- The surface of a pull-out tray on which a rice cooker stands: 100 N, hot, with steam and spills.
- It slides 350 mm between cabinet walls 366.5 mm apart.
- x = 0 at the middle, y = 0 at the inner face of the tray's front strip. The cabinet's back is at y = 391.6.
- Two 18 mm wide battens run front to back underneath, centred at x = ±161.25, and are glued on.
- The front strip stands 6 mm above the panel. It is bored 12 deep for 6 × 25 dowels at x = ±100, 12 mm below its top edge.
- The tray has no handle. Fingers must get behind the front strip to pull it.
- 400 a year.

Water will stand on this, so I use varnished plywood, which keeps its strength when damp better than MDF. At 12 mm thick it spans 304.5 mm between the battens and bends about 0.15 mm under the cooker (100 × 304.5³ / (48 × 7000 × 55,900)).

It is 360.5 × 388 mm, 3 mm clear of each wall and 3.6 mm clear of the back.

The handle is a recess in the top, 120 wide, 22 front to back and 8 deep, just behind the front strip. With the strip's 6 mm above the panel, fingers get 14 mm to pull on, and 4 mm of plywood stays beneath. The recess ends at x = ±60, well inside the dowels, whose holes are 15 deep in the front edge.

Housings 18.4 wide and 4 deep locate the battens and add glue area. Recess corners are rounded to 8 mm, for the cutter and for cleaning.

The model, in CadQuery:

```python
"""Tray panel."""

import cadquery as cq

WIDTH = 1173
T = 18  # thickness of the cabinet's boards and width of the battens
THIN = 12
OVERHANG = 6
GAP = 3
FIT = 0.4
INNER_X = WIDTH / 2 - OVERHANG - T
DOOR_W = (2 * INNER_X - 4 * GAP) / 3
COLUMN = DOOR_W + GAP
DIVIDER_X = COLUMN / 2
NARROW = INNER_X - DIVIDER_X - T / 2
PEG = (6, 25)
DOWEL_IN = 12  # depth of a dowel's hole in a board's face
SLIDE_T = 13  # as fitted: the slide takes up a side space of 12.7 to 13.5
TRAY_L = 388
HOUSING = 4
PANEL_PEGS = (-100, 100)
GRIP_L, GRIP_W, GRIP_DEEP, GRIP_R = 120, 22, 8, 8  # finger recess behind the front's lip
BATTEN_X = NARROW / 2 - SLIDE_T - T / 2


def end_depth(dowel):
    return dowel[1] - DOWEL_IN + 2


panel = cq.Workplane("XY").box(
    NARROW - 2 * GAP, TRAY_L, THIN, centered=(True, False, False)
)

# housings for the battens
housings = (
    cq.Workplane("XY")
    .pushPoints([(x, TRAY_L / 2) for x in (-BATTEN_X, BATTEN_X)])
    .rect(T + FIT, TRAY_L)
    .extrude(HOUSING)
)

grip = (
    cq.Workplane("XY", origin=(0, 0, THIN))
    .rect(GRIP_L, 2 * GRIP_W)
    .extrude(-GRIP_DEEP)
    .edges("|Z")
    .fillet(GRIP_R)
)

pegs = (
    cq.Workplane("XZ")
    .pushPoints([(x, THIN / 2) for x in PANEL_PEGS])
    .circle(PEG[0] / 2)
    .extrude(-end_depth(PEG))
)

result = panel.cut(housings).cut(grip).cut(pegs)
```
